A cover is needed for the outside of a hip exoskeleton's flexion drive. It swings with the thigh arm and keeps clothes and fingers off the screws. Heights run outward from the output bearing's face.

- The arm's upper face is at 6.5, but at 4.7 from 4 mm above the axis upward; its underside is at 3.5. It leaves downward, 46 mm wide. Its central 10 mm bore is free above 2.5.
- Edges to hold on to: the end of a 6 mm wide tail, 32 mm above the axis, and the arm's two flanks, 24 mm below it.
- The fixed drum behind has its face at -2, with screw heads up to -0.35 and out to radius 36.9, and stop blocks up to 1.4 and out to radius 32.2. Round the bearing, more screw heads stand up to 3.1 and out to radius 24.7. Its air openings, at radius 32 to 38, must keep breathing.
- Stay within 88 mm diameter and a height of 12.
- It comes off without tools. Only knocks and handling load it.
- 40 a year, in a good visible finish.

At 40 a year with a visible face, resin printing suits: fine detail, thin walls and no tool. The cap is a drum of 77 mm diameter with a 0.9 mm wall, which clears the outer screw heads by 0.7 mm. Its rim ends at -0.5, so a 1.5 mm gap to the drum lets the air out all round. One side is cut open for the arm, with 0.1 mm of play on each flank.

Three barbs hook 0.6 mm under the arm's edges. Each sits on a spring blade 1.6 mm thick and 15 mm long, which hangs from the roof by a post at its far end and is slit free elsewhere. The flank blades' posts end at 3.45 and pass 0.35 mm above the screw heads round the bearing. Snapping on or off strains it by 1.5 × 1.6 × 0.6 / 15² = 0.6%, which a tough resin stands repeatedly.

The cap must come off without tools, and no finger reaches the blades. With holding faces that lay flat under the arm, a pull wouldn't spread them either. So the barbs' holding faces slope at 45°, from the arm's edge down to a tip 0.6 mm lower. At a modulus of 2000 MPa a blade, 4.35 mm high, takes 2000 × 4.35 × 1.6³ × 0.6 / (4 × 15³) = 1.6 N to spread by 0.6 mm. With a friction of 0.3 on the slopes, the three let go at 3 × 1.6 × 1.3 / 0.7 = 9 N, an easy pull by hand. A knock can loosen the cap too: the arm bears it only up to 4 mm above the axis, so a push on its upper edge, 33 mm further up, tips it and frees the flank barbs, 28 mm down, at 2 × 1.6 × 1.3 / 0.7 × 28 / 33 = 5 N. A press snaps them home again. The first cap is to be worn on trial; if knocks loosen it there, faces at 30° to the arm's underside raise the pull to 3 × 1.6 × 1.17 / 0.28 = 20 N and that push to 11 N. The barbs' feet stay at 1.65, clear of the stop blocks.

A ring under the roof rests on the arm and sets the height. A 9.8 mm spigot in the arm's bore stops the cap from sliding sideways off its barbs.

The part in FreeCAD (millimetres):

```python
"""Hip cap. z = 0 is the output bearing's face; z points outward, and x down the arm from the axis."""

import FreeCAD as App
import Part
from FreeCAD import Vector

INNER_SHOULDER_D = 33
PILOT_D = 10
PILOT_H = 2.5
PILOT_HOLE_D = 7
PLATE_Z = 3.5
BOSS_FACE_D = INNER_SHOULDER_D - 0.04
ARM_T = 3
ARM_W = 46
ARM_FLARE = 24
TAIL_L = 32
ARM_TOP = PLATE_Z + ARM_T
CAP_D, CAP_LOW, CAP_TOP, CAP_EDGE, CAP_WALL = 77, -0.5, 9.5, 4, 0.9
PRINT_PLAY = 0.2


def band(inner_d, outer_d, low, high, edge=0.2):
    """A plain ring with broken edges."""
    ring = Part.makeCylinder(outer_d / 2, high - low, Vector(0, 0, low))
    ring = ring.cut(Part.makeCylinder(inner_d / 2, high - low, Vector(0, 0, low)))
    return ring.makeChamfer(edge, [e for e in ring.Edges if isinstance(e.Curve, Part.Circle)])


SPRING_L, SPRING_T, SPRING_SLIT, POST_L, BARB, BARB_L = 15, 1.6, 0.8, 3, 0.6, 4    # the cap's three spring arms


def rounded_drum(radius, low, high, edge):
    """A drum with one round edge."""
    drum = Part.makeCylinder(radius, high - low, Vector(0, 0, low))
    return drum.makeFillet(edge, [e for e in drum.Edges if e.CenterOfMass.z > high - 0.001])


barbs = [(App.Placement(Vector(-TAIL_L, 0, 0), App.Rotation(Vector(0, 0, 1), 180)), 1)]
for way in (-1, 1):
    barbs.append((App.Placement(Vector(ARM_FLARE, way * ARM_W / 2, 0), App.Rotation(Vector(0, 0, 1), way * 90)), way))
roof, ledge = CAP_TOP - CAP_WALL, PLATE_Z - 0.05

drum = rounded_drum(CAP_D / 2, CAP_LOW, CAP_TOP, CAP_EDGE)
cap = drum.cut(rounded_drum(CAP_D / 2 - CAP_WALL, CAP_LOW, roof, CAP_EDGE - CAP_WALL))
arm_w = ARM_W + PRINT_PLAY
cap = cap.cut(Part.makeBox(CAP_D, arm_w, CAP_TOP, Vector(0, -arm_w / 2, ARM_TOP - CAP_TOP)))

# a ring rests on the arm, and a spigot in the arm's bore keeps the cap from sliding off its barbs
pieces = [
    band(BOSS_FACE_D - 2 * CAP_WALL, BOSS_FACE_D, ARM_TOP, roof + 0.3, 0.1),
    band(PILOT_HOLE_D, PILOT_D - PRINT_PLAY, PILOT_H + PRINT_PLAY, roof + 0.4, 0.3),
]
for place, way in barbs:
    for middle, length, top in (((SPRING_L - BARB_L / 2) / 2, SPRING_L + BARB_L / 2, roof - SPRING_SLIT), (SPRING_L + POST_L / 2, POST_L, roof + 0.1)):
        box = Part.makeBox(SPRING_T, length, top - ledge, Vector(0, way * middle - length / 2, ledge))
        pieces.append(box.transformed(place.toMatrix()))

# the barbs' holding faces slope at 45 degrees, so that a pull on the cap spreads the blades
outline = [(0, ledge), (-BARB, ledge - BARB), (0.3, ledge - 1.8), (SPRING_T, ledge - 1.8), (SPRING_T, ledge), (0, ledge)]
profile = Part.Face(Part.makePolygon([Vector(x, -BARB_L / 2, z) for x, z in outline]))
barb = profile.extrude(Vector(0, BARB_L, 0))
for place, way in barbs:
    pieces.append(barb.transformed(place.toMatrix()))

cap = cap.multiFuse(pieces).removeSplitter()
result = cap.common(drum).removeSplitter()
Part.show(result)
```
